A servo motor's rotor core is 42 mm long and carries two rows of eight magnets, each 21 mm long. The core is built from sheets like this one, 480,000 a year for 4,000 motors. It sits on a 15 mm shaft with a keyway 3 mm wide and 1.2 mm deep, and passes on 2.4 N m. The magnets have an inner radius of 11 mm, span 41° each and are bonded with a 0.05 mm layer of resin; the sheet must place them round the core. The second row has to stand 7.5° round from the first, to even out the pull of the stator's twelve teeth. The rotor turns at 3,000 rpm and at most 6,000.

Stator teeth sweep the core's flux 600 times a second at 3,000 rpm, so it is laminated: 120 sheets of 0.35 mm M270-35A, blanked and pierced in one stroke from strip with bonding varnish.

One sheet serves both rows. Its key stands 3.75° off a pole, so turning the second half of the stack over offsets the rows by twice that, 7.5°, and a single die is enough.

The outside is 21.9 mm, which leaves the resin's 0.05 mm. Eight ridges, 0.6 mm wide and 0.5 mm high, stand in the 0.77 mm gaps between magnets and place them. The bore is 15.05 mm to slide on the shaft. The key is 2.95 mm wide and clears the keyway's floor by 0.3 mm. At 2.4 N m it presses on the keyway's side with about 340 N over 42 × 0.55 mm, or 15 MPa.

CAD program (CadQuery, mm):

```python
"""Rotor lamination."""

import math
import cadquery as cq

SHEET = 0.35
PUNCH_R = 0.2
POLES, ROW_SKEW = 8, 7.5
MAGNET_SEAT, BOND_LINE = 22, 0.05
CORE_D, CORE_BORE, CORE_PLAY = MAGNET_SEAT - 2 * BOND_LINE, 15, 0.05
RIDGE_W, RIDGE_H = 0.6, 0.5
KEY_W, KEY_DEEP, KEY_PLAY = 3, 1.2, 0.05


def core():
    """Ridges place the magnets. The key stands half the skew off a pole, so the turned-over second row is skewed."""
    ridges = (
        cq.Workplane("XY")
        .polarArray(CORE_D / 2, 180 / POLES + ROW_SKEW / 2, 360, POLES)
        .rect(2 * RIDGE_H, RIDGE_W)
        .extrude(SHEET)
    )
    return (
        cq.Workplane("XY")
        .circle(CORE_D / 2)
        .extrude(SHEET)
        .union(ridges)
        .edges("|Z")
        .filter(lambda e: math.hypot(e.Center().x, e.Center().y) > CORE_D / 2 + RIDGE_H / 2)
        .fillet(PUNCH_R)
    )


key = (
    cq.Workplane("XY")
    .box(2 * KEY_DEEP, KEY_W - KEY_PLAY, SHEET, centered=(False, True, False))
    .edges("|Z")
    .fillet(PUNCH_R)
    .translate((CORE_BORE / 2 - KEY_DEEP + 0.3, 0, 0))
)

lamination = (
    core()
    .faces(">Z")
    .workplane(origin=(0, 0, 0))
    .hole(CORE_BORE + CORE_PLAY)
    .union(key)
)

result = lamination
```
